The power switch of a toy quadcopter sits inside the belly, and its lever is too thin for a child's finger. We need a finger piece for it.

All depths are measured downward from the switch's face:
- Lever: 2 x 1.5 mm in section, 4 mm long, moving 2 mm along its 2 mm side.
- Cover roof: from 1.8 to 2.5 mm deep, with a slot 6.4 mm long and 3.9 wide, centred on the travel. Below the roof is a dish for the finger.
- The cover's outer face is 8.6 mm deep. Stay well inside it, so that the floor can't work the switch.

A finger pushes sideways with about 2 N. The piece must not drop out even if it works loose from the lever, and the slot should stay covered. The cover goes on after your part. 100,000 a year.

A short cap over the lever keeps the finger's push close to the switch, so I stop only 0.8 mm beyond the lever's end, at 4.8 mm deep. That gives the finger 2.3 mm to push on below the roof and leaves 3.8 mm to the cover's outer face.

The stem is 3.6 x 3.1 mm, which leaves about 0.8 mm of wall round the lever. Its seat is 0.04 mm smaller than the lever each way: a light push fit that holds it during assembly.

Afterwards the flange does the holding. It is 10 x 5.5 mm and 1 mm thick, and lies between switch and roof with 0.4 mm free on each side. At either end of the travel it still overlaps the slot by 0.8 mm, so it can't fall through and the slot stays covered. It is moulded in PP, parted at the flange.

The part in CadQuery (millimetres):

```python
"""Slider. z runs upward, with the switch's face at z = 18.9, so a depth below that face is 18.9 - z. The lever's axis is at x = y = 0, and it travels along x."""

import math
import cadquery as cq

WALL = 1.0  # the flange's thickness
SHELL = 0.8  # the stem's floor, beyond the lever's end
DRAFT = 1
BOARD_T = 0.8
BOARD_Z = 23.2
SLIDER_SIZE, SLIDER_FLANGE = (3.6, 3.1), (10, 5.5)
SLIDER_PLAY = 0.4  # to the cover's roof and to the switch's face
SWITCH_SIZE = (8.5, 3.7, 3.5)
SWITCH_LEVER = (2, 1.5, 4)
BOARD_FACE = BOARD_Z - BOARD_T
SWITCH_FACE = BOARD_FACE - SWITCH_SIZE[2]
LEVER_END = SWITCH_FACE - SWITCH_LEVER[2]
SLIDER_FLANGE_Z = SWITCH_FACE - SLIDER_PLAY - WALL


def lever_seat():
    """For the switch's lever, press fit, with a lead-in."""
    seat, top = [s - 0.04 for s in SWITCH_LEVER[:2]], SLIDER_FLANGE_Z + WALL
    mouth = [s + 2 * 0.3 * math.tan(math.radians(20)) for s in seat]
    lead_in = cq.Workplane("XY", origin=(0, 0, top)).rect(*mouth).extrude(-0.3, taper=20)
    return cq.Workplane("XY", origin=(0, 0, LEVER_END)).rect(*seat).extrude(top - LEVER_END).union(lead_in)


def make_slider():
    """A short cap on the switch's lever; its flange lies between the switch's face and the cover's roof."""
    plane = cq.Workplane("XY", origin=(0, 0, SLIDER_FLANGE_Z))
    flange = plane.rect(*SLIDER_FLANGE).extrude(WALL).edges("|Z").fillet(1)
    stem = (
        plane.placeSketch(cq.Sketch().rect(*SLIDER_SIZE).vertices().fillet(0.6))
        .extrude(LEVER_END - SHELL - SLIDER_FLANGE_Z, taper=DRAFT)
        .faces("<Z")
        .edges()
        .chamfer(0.3)
    )
    return flange.union(stem).cut(lever_seat())


result = make_slider()
```
